Coolant for a gear hobbing machine leaves a stop cock on the cutting head and must reach a spreader nozzle above the cutter. This part leads it there and holds the nozzle up.

- Datum: the floor of the cock's socket, which opens upward, is 22 mm in bore and 20 mm deep. A cutting ring under a nut holds and seals the pipe in it.
- The nozzle's socket also opens upward, 22.1 mm in bore and 15 mm deep. Its floor lies 145 mm to the side of the datum and 90 mm lower. The nozzle is soldered to the pipe.
- The nozzle weighs 5.5 kg and has no other support.
- Flow 60 l/min at 1 bar. The head vibrates and can be swivelled 45° either way.
- 20 a year.

Both sockets open upward, so the pipe is an arch: up, across and down. The sockets call for 22 mm outside. I take steel tube with a 2.5 mm wall, since it's a bracket as well as a pipe.

The nozzle's 54 N hangs 145 mm to the side. On the tube's section modulus of 673 mm³ that is 12 MPa, which leaves plenty for vibration. The 17 mm bore passes 60 l/min at 4.4 m/s, acceptable over so short a run.

The two bends have a centreline radius of 44 mm, twice the diameter. The first leg rises 89 mm: 45 mm of straight, 20 mm of it in the socket, plus the bend. The cutting ring sets that height. Its nut must slide back along the tube, which takes about 42 mm of straight at this diameter. An arch 24 mm lower would still clear the socket, but its 21 mm of straight would be half of what the nut needs. The last leg is 179 mm long and ends on its socket's floor. All bends lie in one plane, so the tube is bent without turning it between them.

The part in CadQuery (millimetres):

```python
"""Coolant pipe. The origin is on the cock socket's axis, 80 mm below the datum; z points up."""

import cadquery as cq

HOB_X = 400
BLOCK_Z = 205
COCK_X, COCK_H, PIPE_D, PIPE_TOP, NOZZLE_Z = 255, 100, 22, 374, 210  # the top leaves the cock's nut room to slide back
COOLANT_WALL = 2.5

radius = 2 * PIPE_D
start_z = COCK_H - 20
top_z = PIPE_TOP - BLOCK_Z
end_x = HOB_X - COCK_X
end_z = NOZZLE_Z - BLOCK_Z - 15

path = (
    cq.Workplane("XZ")
    .moveTo(0, start_z)
    .lineTo(0, top_z - radius)
    .tangentArcPoint((radius, top_z), relative=False)
    .lineTo(end_x - radius, top_z)
    .tangentArcPoint((end_x, top_z - radius), relative=False)
    .lineTo(end_x, end_z)
    .wire()
)

result = (
    cq.Workplane("XY", origin=(0, 0, start_z))
    .circle(PIPE_D / 2)
    .circle(PIPE_D / 2 - COOLANT_WALL)
    .sweep(path)
)
```
